On a hanging mast, a vacuum hose of 14 and a cable of 7 climb from a cable chain to the head. Each needs a protected way of its own. Heights count from a clamp near the foot.

- Two ways stand side by side, axes 57 apart.
- Top: both plug into one opening, 50.5 x 108, in the 3 mm floor of a box. The floor's underside is 1,105 up.
- Clamp at height 0: one M6 screw passes through each way, 16 from its axis, toward the other way.
- The cable chain's fixed end comes up to 140 below the clamp.
- No sharp edge may touch hose or cable.
- Light knocks, wood dust; 50 a year.

Square tube of 50 x 50 x 2 in S235 fills the 50.5 opening with a nominal 0.5 of play and needs no forming. But such tube may come 0.5 oversize, and paint adds to that: where the top 12 measures over 50 across the two faces that the screw passes through, they are ground down to 50 before painting. The load is only its own weight and a knock, so a 2 mm wall is enough.

It is sawn to 1,155. The top passes 10 into the box, 7 beyond its floor, so it can't slip out once clamped. The foot ends 40 below the clamp, leaving 100 for hose and cable to swing across from the chain.

One 8.5 mm hole goes through both walls, 16 off the axis. It takes a plastic sleeve, 6.5 bore, 8 outside and 49 long, with the screw inside. A 7 hole would do for the screw alone and leave 36 of the 46 bore free, but nothing would keep hose or cable off its bare thread, which can chafe them. Beside the sleeve 35 stays free, plenty for the 14 hose. The sleeve is pushed in from outside before the clamp is closed, and the clamp's own 7 holes keep it in. It is 1 shorter than the tube is wide, so the clamp grips the tube and not the sleeve. The same piece, turned half round, serves the other side. The end rims and hole mouths get a 0.3 chamfer, then paint.

The part in build123d (millimetres):

```python
"""Duct. Upright as in use, with the origin at the tube's middle: the clamp, the brief's height 0, is at z = -537.5.
DUCT_X, DUCT_Z and CLAMP_Z are places on the whole machine."""

from build123d import *

Y = Vector(0, 1, 0)
BASE = (Align.CENTER, Align.CENTER, Align.MIN)
CUT = Mode.SUBTRACT
SLEEVE_HOLE = 8.5  # for the plastic sleeve, 8 outside, that covers the clamp's screw
EDGE_BREAK = 0.3  # chamfer on the cut edges of large plates and long sections
TUBE_T = 2  # wall of ties and ducts
DUCT_X, DUCT_W, DUCT_Z, DUCT_L = (479, 536), 50, 1900, 1155
DUCT_MID = sum(DUCT_X) / 2
CLAMP_Z = 1940
CLAMP_SCREW = 12.5


def facing(point, way):
    return Location(Plane(origin=point, z_dir=way))


def boss(d, points, way, length, mode=Mode.ADD):
    with Locations(*[facing(point, way) for point in points]):
        Cylinder(d / 2, length, align=BASE, mode=mode)


def drill(d, points, way, depth):
    boss(d, points, way, depth, CUT)


def deburr(part, axis, size):
    """Chamfers the rims of both end faces and the mouths of all holes; size 0 leaves them as they are cut."""
    first, *between, last = part.faces().filter_by(GeomType.PLANE).sort_by(axis)
    if size:
        chamfer([*first.edges(), *last.edges(), *(edge for face in between for wire in face.inner_wires() for edge in wire.edges())], size)


def box_tube(w, h, wall, length):
    """EN 10219 hollow section along z, about its middle."""
    with BuildSketch() as section:
        RectangleRounded(w, h, 2 * wall)
        RectangleRounded(w - 2 * wall, h - 2 * wall, wall, mode=CUT)
    extrude(section.sketch, length / 2, both=True)


edge = EDGE_BREAK

with BuildPart() as p:
    box_tube(DUCT_W, DUCT_W, TUBE_T, DUCT_L)
    drill(SLEEVE_HOLE, [(DUCT_MID - CLAMP_SCREW - DUCT_X[0], -DUCT_W / 2, CLAMP_Z - DUCT_Z - DUCT_L / 2)], Y, DUCT_W)
    deburr(p.part, Axis.Z, edge)

result = p.part
```
